- Holds a suction gripper below a robot's tool face, leaving room for its hoses.
- Datum: the tool face, axis down.
- Tool face: ISO 9409-1-63-4-M6, 80 mm across, 40 mm pilot bore, M6 threads on a 63 mm circle at 45° to the gripper's length, 6 mm dowel hole at 0°. Above the face the arm widens to 124 mm across within 30 mm, and then to 140 mm.
- Gripper plate: four M6 countersunk screws come up through it on a 63 mm circle, at 0, 90, 180 and 270°.
- Beside the axis a 34 mm conduit, which comes down from the arm past the tool face, ends and is tied on. Two 8 mm air tubes and two 5 mm leads bend out of it, and need 75 mm of clear height.
- The spacer is fitted to the arm before the gripper plate.
- Load: up to 422 N m bending and 352 N m torque.
- 150 a year.

Hoses need room beside the axis and screws need room at the ends, which makes a spool: two 80 mm flanges, 10 mm thick, on a 42 mm stem. At 100 mm overall it leaves 80 mm between the flanges. It is turned from 6061-T6 bar.

The stem is the weakest section. Bored to 25 mm it has a modulus of 6,360 mm³, so 422 N m gives 66 MPa, and 352 N m of torque adds 28 MPa of shear. The alloy takes both easily. The stem also stays 5.5 mm clear of the screw heads.

The conduit cannot be tied straight to the stem: with a tie's 3 mm between them its near side lies 24 mm from the axis, but the tool face and the upper flange reach out to 40 mm, so they are 16 mm in its way. Higher up the arm itself reaches out to 70 mm. A block tied between the two could swing round the smooth stem. So the upper flange has two blind M5 threads in its underside, 16 mm apart, for a bent strip that holds the conduit out. The strip is asked of the conduit's designer: 3 mm steel, 28 mm wide, held by two M5x8 screws. It runs out between the upper screws' heads, 3 mm clear of them, and turns down for 50 mm with its outer face 76 mm from the axis. Two ties hold the conduit against that face, where it passes the flange by 36 mm and the arm by 6 mm. The hoses bend out beside the flanges, with 90 mm from the upper flange's underside down to the gripper plate.

The upper screws are driven from below. Four 11 mm holes in the lower flange pass their 10 mm heads and the key. The gripper's threads sit between these holes, turned by 45°. A 4 mm high boss centres the spacer in the pilot bore, and a pressed dowel sets its direction.

CAD program (build123d, mm):

```python
"""Tool spacer. z = 0 is the tool face and z points up, against the brief's axis: the gripper's end is at z = -100. x runs along the gripper, at 0 degrees."""

import math
from collections import namedtuple
from build123d import *

PITCH = {3: 0.5, 4: 0.7, 5: 0.8, 6: 1, 8: 1.25, 10: 1.5, 12: 1.75, 14: 2, 16: 2, 22: 1.5}
CLEARANCE = {3: 3.4, 4: 4.5, 5: 5.5, 6: 6.6, 8: 9, 10: 11, 12: 13.5, 14: 15.5, 16: 17.5}
TOOL_CIRCLE = 63
TOOL_PILOT = 40
TOOL_FACE = 80
SPACER_LENGTH, SPACER_STEM, SPACER_FLANGE = 100, 42, 10
STRIP_SCREWS = [(-8, -32), (8, -32)]  # for the strip that holds the conduit out, on the -y side
Z = Vector(0, 0, 1)


def polar(r, angle, z=0.0):
    return Vector(r * math.cos(math.radians(angle)), r * math.sin(math.radians(angle)), z)


def circle_of(count, r, z=0.0, start=0.0):
    return [polar(r, start + 360 * k / count, z) for k in range(count)]


def frame(origin, z=Z, x=None):
    return Plane(origin=origin, z_dir=z, x_dir=x).location


def outline(points, plane=Plane.XY):
    """A sketch through (u, v); a third number rounds that corner, or chamfers it if negative."""
    stops = []
    for before, (u, v, *size), after in zip(points[-1:] + points[:-1], points, points[1:] + points[:1]):
        here = Vector(u, v)
        if not size or not size[0]:
            stops.append([here])
            continue
        a, b = ((Vector(*p[:2]) - here).normalized() for p in (before, after))
        half = math.radians(a.get_angle(b)) / 2
        back = -size[0] if size[0] < 0 else size[0] / math.tan(half)
        middle = [] if size[0] < 0 else [here + (a + b).normalized() * size[0] * (1 / math.sin(half) - 1)]
        stops.append([here + a * back, *middle, here + b * back])
    edges = []
    for stop, following in zip(stops, stops[1:] + stops[:1]):
        if len(stop) > 1:
            edges.append(Edge.make_three_point_arc(*stop) if len(stop) == 3 else Edge.make_line(*stop))
        if (following[0] - stop[-1]).length > 1e-6:
            edges.append(Edge.make_line(stop[-1], following[0]))
    face = Face(Wire(edges))
    return Sketch([plane * (face if face.normal_at().Z > 0 else -face)])


def turn(points, mode=Mode.ADD):
    revolve(outline(points, Plane.XZ), Axis.Z, mode=mode)


Hole = namedtuple("Hole", "at along d depth tap thread pitch sink kind", defaults=(0, 0, 0, 0, "drill"))


def plain(places, along, d, depth, **words):
    return [Hole(Vector(p), Vector(along), d, depth, **words) for p in places]


def clear(places, along, size, through):
    return plain(places, along, CLEARANCE[size], through + 0.5)


def tapped(places, along, size, thread, pitch=None):
    pitch = pitch or PITCH[size]
    return plain(places, along, round(size - pitch + 0.001, 1), thread + 2 * pitch, tap=size, thread=thread, pitch=pitch)


def tapped_through(places, along, size, through, pitch=None):
    return tapped(places, along, size, through + 2 * (pitch or PITCH[size]) + 0.1, pitch)


def reamed(places, along, d, depth):
    return plain(places, along, d, depth, kind="ream")


def drill(p, holes):
    """Drills, taps and reams. The piece keeps its list of holes and its shape before them."""
    blank, cutters = p.part, []
    for h in holes:
        point = 0 if h.kind == "flat" else h.d / 2 / math.tan(math.radians(59))
        mouth = [(h.sink / 2 + 0.2, -0.2), (h.d / 2, (h.sink - h.d) / 2)] if h.sink else [(h.tap / 2, -0.2), (h.tap / 2, h.thread), (h.d / 2, h.thread)] if h.tap else [(h.d / 2, -0.2)]
        section = outline([(0, -0.2), *mouth, (h.d / 2, h.depth), (0, h.depth + point)], Plane.XZ).face()
        cutters.append(frame(h.at, h.along) * Rot(0, 0, 30) * Solid.revolve(section, 360, Axis.Z))
    add(cutters, mode=Mode.SUBTRACT)
    p.part.blank, p.part.holes = blank, holes


r, stem, low = TOOL_FACE / 2, SPACER_STEM / 2, -SPACER_LENGTH
with BuildPart() as p:
    turn([(12.5, 4, -0.5), (TOOL_PILOT / 2 - 0.03, 4, -0.8), (TOOL_PILOT / 2 - 0.03, 0), (r, 0, -0.5), (r, -SPACER_FLANGE), (stem, -SPACER_FLANGE), (stem, low + SPACER_FLANGE), (r, low + SPACER_FLANGE), (r, low, -0.5), (12.5, low, -0.5)])
    drill(p, clear(circle_of(4, TOOL_CIRCLE / 2, 0, 45), -Z, 6, SPACER_FLANGE) + plain(circle_of(4, TOOL_CIRCLE / 2, low, 45), Z, 11, SPACER_FLANGE + 0.5)
          + tapped_through(circle_of(4, TOOL_CIRCLE / 2, low), Z, 6, SPACER_FLANGE) + reamed([polar(TOOL_CIRCLE / 2, 0)], -Z, 5.98, 7)
          + tapped([(x, y, -SPACER_FLANGE) for x, y in STRIP_SCREWS], Z, 5, 6))  # blind, so the tool face stays whole

result = p.part
```
